This slide carries a milling machine's table and turns it 45 degrees either way on the saddle, among chips and oil, under 100 kg of work, 5 kN of drill thrust downward, 1.5 kN of milling force sideways and 4 kN lengthways if the feed jams. Measured up from the saddle's round face, 420 mm across, a 230 mm socket goes 19 down; four M12 T-slot bolts on a radius of 147, at 48, 132, 228 and 312 degrees from the line across the table, stand up 22; the lead screw's axis lies at 20; and the underside of the 240 wide table lies at 62, with a 55-degree dovetail, 142 wide at its root and 18 deep. The screw's nut, 70 across, 50 along and 36 high, sits centred there on two M8 screws 48 apart across the table, and the travel stop on two more, 40 apart at 46 in front. With the table fully to the right, the screw's left-hand bracket, up to 86 wide and hanging down to 2, comes 54 inside the slide's end. The nut's oil comes from the front through a 4 mm tube, at 20 and 12 right of the middle; the saddle's degree scale is read at the front left, 30 degrees round from the table's length; and a cable runs along the front in two clips, on M5 screws at 16.5, 60 and 160 left of the middle; 300 a year.

The part joins a round seat to a long straight way and must damp cutting forces, so it is an iron sand casting, machined where it mates. It is 240 mm wide like the table and 444 long, to guide a table that overhangs it.

A 229.9 mm spigot, 16 deep, centres it in the socket. The bolts stand up only 22 mm, so the iron under their nuts is 8 thick. That leaves 14 for a washer and nut, reached through pockets in the long sides. The dovetail slot is wider than the table's way by a taper gib, about 8 across and 1:100, which two screws shift to take up wear. Two more screws press on the gib to lock the table.

A channel 116 wide clears the lead screw and its bracket. It is open through the floor at both ends, at the left since the bracket hangs too low for a floor, at the right, where nothing comes in, only to match, and a bridge 200 long closes it in the middle. There the nut's seat lies 2 above the sole, with 18 mm of iron under it.

The part in build123d (millimetres):

```python
"""Swivel.

z = 0 is the table's top, 106 above the saddle's round face; x points across the table to the rear, y along it to the left.
"""

import math
from build123d import *

RUN = 0.04  # running play, by which the dovetail slot is wider at its plain flank
CLEAR = {4: 4.5, 5: 5.5, 6: 6.6, 8: 9, 10: 11, 12: 13.5, 16: 17.5}  # clearance holes
DRAFT, CAST_RADIUS, BLEND, STOCK, SMALL_STOCK = 1, 5, 2.5, 5, 3  # sand castings; machining stock on large and on small ones
FLANK = math.tan(math.radians(35))
GIB = 8
GIB_TAPER = 0.01
GIB_SCREW, GIB_WELL = (18, 28), (19, 13)  # head and length of the screws; the wells in which they follow the gib for 15, which takes up 0.15
FLANK_CUTTER = (40, 10, 21)  # diameter, neck, height
SWIVEL_TOOLING = (70, 140)
LONG_WAY = (71, 18, 444)
LONG_LOCKS = [(-172, 10), (172, 10)]
LONG_OIL = (120, 45, 10)
OIL_LINE, OIL_GROOVE, WIPER, WIPER_INSET = 28, (4, 1.5, 36), (30, 6, 4.5), 20  # from the dovetail's root; width, depth, inset; felt strips
TABLE_TOP = 773
TURNTABLE_D = 420
TURNTABLE_TOP = 667
TURNTABLE_SPIGOT = 230
SWIVEL_RING = 147
SWIVEL_BOLT_ANGLES = (48, 132, 228, 312)
SWIVEL_NUT_SEAT = -98
SWIVEL_DISC, NUT_POCKET_Y, NUT_POCKET_TOP, NUT_POCKET_DEPTH = 18, (72, 150), -70, 36
SPIGOT_DEPTH, SWIVEL_INDEX, SWIVEL_TICK, CHANNEL_HALF, BRIDGE_HALF = 16, 120, 9, 58, 100
TABLE_WIDTH = 240
TABLE_THICK = 44
STOP_SCREWS = [(-20, -60), (20, -60)]
OIL_TUBE = (2.5, 4, 80)
LONG_NUT_OIL_Y = -12
LONG_SCREW_Z = -86
LONG_NUT_SEAT = -104
LONG_NUT_PAD = (44, 32)
LONG_NUT_SCREWS = (-24, 24)
CABLE_CLIP_FOOT = 11
SWIVEL_CLIP_Y = (60, 160)
SWIVEL_CLIP_Z = -100.5
ADD, CUT, KEEP = Mode.ADD, Mode.SUBTRACT, Mode.INTERSECT
UP = (0, 0, 1)
DOWN = (0, 0, -1)
REAR = (1, 0, 0)
FRONT = (-1, 0, 0)
SLOPE = math.tan(math.radians(DRAFT))


def polar(radius, angle):
    return radius * math.cos(math.radians(angle)), radius * math.sin(math.radians(angle))


def frame(origin, z=UP, x=None):
    return Location(Plane(origin, x_dir=x, z_dir=z))


def corners(size, inset=0, z=0):
    return [Pos(i * (size[0] / 2 - inset), j * (size[1] / 2 - inset), z) for i in (-1, 1) for j in (-1, 1)]


LONG_FRAME = frame((0, 0, -TABLE_THICK), DOWN, FRONT)
SWIVEL_SOLE = TURNTABLE_TOP - TABLE_TOP
LONG_NUT_OILER = frame((-TABLE_WIDTH / 2, LONG_NUT_OIL_Y, LONG_SCREW_Z), FRONT)
SWIVEL_CLIPS = [frame((-TABLE_WIDTH / 2, y, SWIVEL_CLIP_Z), FRONT, UP) for y in SWIVEL_CLIP_Y]


def gib_back(way, along, depth):
    return way[0] + GIB + GIB_TAPER * along + FLANK * depth


def slot_lips(way, along):
    """The flats that take the knife edges off a slot's two flanks."""
    depth = max(2, way[1] + 1 - FLANK_CUTTER[2])
    return -way[0] - RUN - FLANK * depth, gib_back(way, along, depth)


def gib_wells(way):
    """In the two ends of a slide, beside the thin and the thick end of its gib."""
    depth, end = way[1] / 2 + 3, way[2] / 2
    return [frame((gib_back(way, side * end, depth) + 7.5, side * end, depth), (0, side, 0)) for side in (-1, 1)]


def lock_screws(way, locks, handle):
    """Their points bear on the back of the gib."""
    return [frame((gib_back(way, along, depth), along, depth), REAR, UP) * Rot(0, 0, handle) for along, depth in locks]


def way_oilers(oil):
    return [frame((side * oil[0], *oil[1:]), (side, 0, 0)) for side in (-1, 1)]


def way_wipers(way):
    """At both ends of a slide's two lands."""
    return corners((2 * (way[0] + OIL_LINE), way[2] - 2 * WIPER_INSET))


def block(x, y, z, mode=ADD):
    """A box between limits; one number is a half width."""
    spans = [(-s, s) if isinstance(s, (int, float)) else s for s in (x, y, z)]
    with Locations(tuple(sum(s) / 2 for s in spans)):
        Box(*(abs(b - a) for a, b in spans), mode=mode)


def disc(diameter, start, end, places=((0, 0),), mode=ADD):
    with Locations(*places), Locations((0, 0, (start + end) / 2)):
        Cylinder(diameter / 2, abs(end - start), mode=mode)


def bore(diameter, start, end, places=((0, 0),)):
    disc(diameter, start, end, places, CUT)


def rectangle(x, y, grow=0):
    """Corners between limits; one number is a half width."""
    (left, right), (low, high) = ((-s, s) if isinstance(s, (int, float)) else sorted(s) for s in (x, y))
    return [(left - grow, low - grow), (right + grow, low - grow), (right + grow, high + grow), (left - grow, high + grow)]


def both_sides(half):
    return [*half, *((-u, *rest) for u, *rest in reversed(half))]


def sketch(outline, radius=0):
    """A face from its corners; a third number on a corner is its own radius."""
    with BuildSketch() as section:
        Polygon(*(p[:2] for p in outline), align=None)
        for u, v, r in ((*p, radius)[:3] for p in outline):
            if r:
                fillet(section.vertices().sort_by_distance((u, v, 0))[0], r)
    return section.sketch


def prism(plane, outline, start, end, mode=ADD, radius=0, edge=0):
    """Extrudes an outline; edge rounds both ends."""
    solid = extrude(plane.offset(start) * sketch(outline, radius), end - start, dir=plane.z_dir, mode=Mode.PRIVATE).solid()
    add(solid.fillet(edge, solid.faces().filter_by(plane).edges()) if edge else solid, mode=mode)


def drafted(plane, outline, start, end, mode=ADD, radius=0, edge=0, draft=DRAFT):
    """Extrudes an outline that narrows by the draft; edge rounds the narrow end."""
    face, ahead = (plane.offset(start) * sketch(outline, radius)).face(), plane.z_dir * (end - start)
    solid = Solid.extrude_taper(face if face.normal_at().dot(ahead) > 0 else face.mirror(plane.offset(start)), ahead, draft)
    add(solid.fillet(edge, solid.faces().sort_by(Axis((0, 0, 0), ahead))[-1].edges()) if edge else solid, mode=mode)


def creases(body, hollow=True):
    """The sharp edges that would be inside corners of a casting: hollow ones on a pattern, proud ones on a core."""
    normals = {}
    for face in body.faces():
        for edge in face.edges():
            normals.setdefault(edge, []).append(face.normal_at(edge @ 0.5))
    return ShapeList(edge for edge, pair in normals.items() if pair[0].cross(pair[-1]).dot(edge % 0.5) * (-1 if hollow else 1) > 0.42)


def casting(outside, *cores):
    add(outside)
    for core in cores:
        add(core, mode=CUT)


def turned(profile, mode=ADD):
    """Revolves (radius, z) corners about z; a third number rounds the corner."""
    add(revolve(Plane.XZ * sketch(profile), Axis.Z, mode=Mode.PRIVATE), mode=mode)


def boss(diameter, start, end, foot=0, mode=ADD):
    """A cast boss that narrows by the draft, with a fillet at its foot."""
    r, up = diameter / 2, math.copysign(1, end - start)
    root = [(0, start - up), (r + foot + 0.5, start - up), (r + foot + 0.5, start), (r, start, foot)] if foot else [(0, start), (r, start)]
    turned([*root, (r - SLOPE * abs(end - start), end), (0, end)], mode)


def tapered(way, inner, low, span, mode):
    """From a straight flank to the tapered back of the gib."""
    high = way[1] + 1
    ends = [Face(Wire.make_polygon([(inner(low), y, low), (gib_back(way, y, low), y, low), (gib_back(way, y, high), y, high), (inner(high), y, high)])) for y in span]
    add(loft(ends, ruled=True, mode=Mode.PRIVATE), mode=mode)


def dovetail_slot(way, locks, oil):
    """The slide's side of a way: slot, holes for gib screws and locks, oil ways and wiper pockets."""
    lands, end = [side * (way[0] + OIL_LINE) for side in (-1, 1)], way[2] / 2 + 2 * STOCK
    tapered(way, lambda z: -way[0] - RUN - FLANK * z, -1, (-end, end), CUT)
    prism(Plane.XY, [(slot_lips(way, y)[k], y) for k, y in ((0, -end), (1, -end), (1, end), (0, end))], -1, way[1], CUT)
    with Locations(*gib_wells(way)):  # each ends in the drill's point
        well, sunk = GIB_WELL
        turned([(0, -sunk - 0.3 * well), (well / 2, -sunk), (well / 2, STOCK), (0, STOCK)], CUT)
        bore(6, -sunk - GIB_SCREW[1] - 2, 0)
    bore(10, -4, 48, lock_screws(way, locks, 0))
    oiler_holes(way_oilers(oil), oil[0] - way[0] - FLANK * oil[2] + 2)
    bore(3, 0, oil[2], [(x, oil[1]) for x in lands])
    for places, (length, width, depth), turn in (([(x, 0) for x in lands], (way[2] - 2 * OIL_GROOVE[2], *OIL_GROOVE[:2]), 90), (way_wipers(way), WIPER, 0)):
        with BuildSketch() as slots:
            with Locations(*places):
                SlotOverall(length, width, turn)
        add(extrude(slots.sketch, depth, mode=Mode.PRIVATE), mode=CUT)


def oiler_holes(places, depth):
    with Locations(*places):
        turned([(0, -depth), (1.5, -depth), (1.5, -9.5), (4, -8), (4, 3), (0, 3)], CUT)


def swivel_outside():
    """Parted between the round foot and the bed of the table."""
    half, parting = TABLE_WIDTH / 2 + STOCK, SWIVEL_SOLE + SWIVEL_DISC
    with BuildPart() as body:
        boss(TURNTABLE_D - 4, parting, SWIVEL_SOLE - STOCK)
        boss(TURNTABLE_SPIGOT + 2 * STOCK, SWIVEL_SOLE - STOCK, SWIVEL_SOLE - SPIGOT_DEPTH - STOCK, 3)
        drafted(Plane.XY, rectangle(half, TURNTABLE_D), parting, 2 * SWIVEL_SOLE, KEEP)
        drafted(Plane.XY, rectangle(half, LONG_WAY[2] / 2 + 0.5), parting, STOCK - TABLE_THICK, radius=CAST_RADIUS)
        fillet(creases(body), BLEND)
    return body.part


def swivel_core():
    """The channel of the screw, bridged under the nut."""
    end, low, high = LONG_WAY[2] / 2 + STOCK, SWIVEL_SOLE - SPIGOT_DEPTH - STOCK, STOCK - TABLE_THICK
    with BuildPart() as core:
        prism(Plane.XZ, both_sides([(CHANNEL_HALF, high), (CHANNEL_HALF, LONG_NUT_SEAT + SMALL_STOCK, CAST_RADIUS)]), -end, end)
        for side in (-1, 1):
            prism(Plane.XY, both_sides([(CHANNEL_HALF, side * end), (CHANNEL_HALF, side * BRIDGE_HALF, 10)]), low, high)
    return core.part


half, low = TABLE_WIDTH / 2, SWIVEL_SOLE - SPIGOT_DEPTH
with BuildPart() as swivel:
    casting(swivel_outside(), swivel_core())
    block(half, TURNTABLE_D, (low, -TABLE_THICK), KEEP)
    turned(rectangle((TURNTABLE_SPIGOT / 2 - 0.05, TURNTABLE_D), (low, SWIVEL_SOLE)), CUT)
    with Locations(LONG_FRAME):
        dovetail_slot(LONG_WAY, LONG_LOCKS, LONG_OIL)
    prism(Plane.XY, rectangle(*LONG_NUT_PAD), LONG_NUT_SEAT, -TABLE_THICK, CUT, 11)
    for side in (-1, 1):
        for x in (-half, half - NUT_POCKET_DEPTH):  # pockets of the clamping nuts
            prism(Plane.YZ, rectangle([side * y for y in NUT_POCKET_Y], (SWIVEL_NUT_SEAT, NUT_POCKET_TOP)), x, x + NUT_POCKET_DEPTH, CUT, 6.5)
    bore(CLEAR[12], SWIVEL_SOLE, SWIVEL_NUT_SEAT, [polar(SWIVEL_RING, a) for a in SWIVEL_BOLT_ANGLES])
    bore(CLEAR[8], low, -TABLE_THICK, corners(SWIVEL_TOOLING))
    bore(8, low, LONG_NUT_SEAT, [(x, 0) for x in LONG_NUT_SCREWS])
    bore(8, -17, 0, [frame((-half, *at), FRONT) for at in STOP_SCREWS])
    bore(5, -10, 0, [clip * Pos(CABLE_CLIP_FOOT, 0, 0) for clip in SWIVEL_CLIPS])
    oiler_holes([LONG_NUT_OILER], half - CHANNEL_HALF)
    bore(OIL_TUBE[1], CHANNEL_HALF - half, 0, [LONG_NUT_OILER])  # a tube leads on to the nut
    with Locations((*polar(TURNTABLE_D / 2 - 2, SWIVEL_INDEX), SWIVEL_SOLE)):  # index mark
        turned([(0, 0), (1, 0), (1, SWIVEL_TICK), (0, SWIVEL_TICK + 0.6)], CUT)

result = swivel.part
```
